On each side of a small drone, a single leg stands on the middle of a skid. This piece joins the two for good.

All sizes are from the skid's axis, which is level.
- Skid: tube 12 mm outside, with a 2.5 mm hole through it, level and square to its axis, at the leg.
- Leg: tube 16 mm outside, square to the skid but leaning 6° inward from upright. It ends 8 mm from the skid's axis and has a 3.2 mm hole through it, 15 mm from that end, square to the skid.
- Ground: 12.5 mm below.

In a hard landing the leg brings 40 N down and 25 N along the skid, the latter acting 253 mm above the skid. In flight the skid hangs from the leg, with half the weight of a 1.5 kg parcel on it. The leg must stay on even if an adhesive joint lets go. Wet grass is normal. 100 a year.

Two crossing sockets in one small body suit powder printing in PA12; a mould would not pay at 100 a year.

The drift is the hard load. Near the socket's foot it gives 25 N × 245 mm = 6.1 N m. The socket is 20.5 mm outside and 16.2 inside, with a section modulus of 516 mm³, so the nylon sees 12 MPa. It holds 26 mm of the leg.

Both tubes are bonded, with 0.2 mm of play for the adhesive. An M3 bolt crosses the leg 23 mm up, through 8 mm bosses. It sets the angle while the bond cures and holds the leg if the bond fails. It runs square to the skid, where fore-and-aft bending stresses the tube least.

The skid's sleeve is 28 mm long with a 2.4 mm wall, and clears the ground by 4 mm. Its 2.5 mm pin hole is tilted 6° to the leg's cross direction. It therefore lines up with the skid's level hole when the leg leans.

The model, in CadQuery:

```python
"""Skid tee. The skid runs along x, the leg along z. The cross bolt clocks the leg while its bond cures, and carries the parcel should the bond fail."""

import cadquery as cq

M3_CLEAR = 3.4
LEAD_IN = 0.5
BOND = 0.2  # play of a tube that is bonded or pinned in a nylon fitting
SKID_D = 12
LEG_D = 16
LEG_LEAN = 6
LEG_START = 8
LEG_BOLT_FROM_END = 15
TEE_SLEEVE_D, TEE_LENGTH, TEE_SOCKET_D, TEE_HEIGHT = 17, 28, 20.5, 34
PIN_D = 2.5
BRACKET_BOSS_D = 8
BRACKET_BOSS_SPAN = 24


def outline(points, plane="XZ"):
    """A closed outline; on the XZ plane it is the half section of a turned piece, as (radius, z)."""
    return cq.Workplane(plane).polyline(points).close()


def skid_bore(length):
    """Half section, about x, of a seat for the skid with a lead-in at each end."""
    bore, end = (SKID_D + BOND) / 2, length / 2
    return outline([(-end, 0), (-end, bore + LEAD_IN), (LEAD_IN - end, bore), (end - LEAD_IN, bore), (end, bore + LEAD_IN), (end, 0)], "XY")


socket, bore, bolt_z = TEE_SOCKET_D / 2, (LEG_D + BOND) / 2, LEG_START + LEG_BOLT_FROM_END

sleeve = (
    cq.Workplane("YZ", origin=(-TEE_LENGTH / 2, 0, 0))
    .circle(TEE_SLEEVE_D / 2)
    .extrude(TEE_LENGTH)
    .faces("|X")
    .edges()
    .chamfer(0.8)
)
leg_socket = outline(
    [(0, 0), (socket - 3, 0), (socket, LEG_START - 2), (socket, TEE_HEIGHT - 0.8), (socket - 0.8, TEE_HEIGHT), (0, TEE_HEIGHT)]
).revolve(360, (0, 0), (0, 1))
leg_bore = outline(
    [(0, LEG_START), (bore, LEG_START), (bore, TEE_HEIGHT - LEAD_IN), (bore + LEAD_IN, TEE_HEIGHT), (0, TEE_HEIGHT)]
).revolve(360, (0, 0), (0, 1))

bolt_plane = cq.Workplane("XZ", origin=(0, BRACKET_BOSS_SPAN / 2, bolt_z))
boss = bolt_plane.circle(BRACKET_BOSS_D / 2).extrude(BRACKET_BOSS_SPAN)
bolt_hole = bolt_plane.circle(M3_CLEAR / 2).extrude(BRACKET_BOSS_SPAN)

pin_hole = (
    cq.Workplane("XY", origin=(0, 0, -TEE_SLEEVE_D))
    .circle(PIN_D / 2)
    .extrude(2 * TEE_SLEEVE_D)
    .rotate((0, 0, 0), (1, 0, 0), 90 - LEG_LEAN)
)

result = (
    sleeve.union(leg_socket)
    .union(boss)
    .cut(bolt_hole)
    .cut(leg_bore)
    .cut(skid_bore(TEE_LENGTH).revolve(360, (0, 0), (1, 0)))
    .cut(pin_hole)
)
```
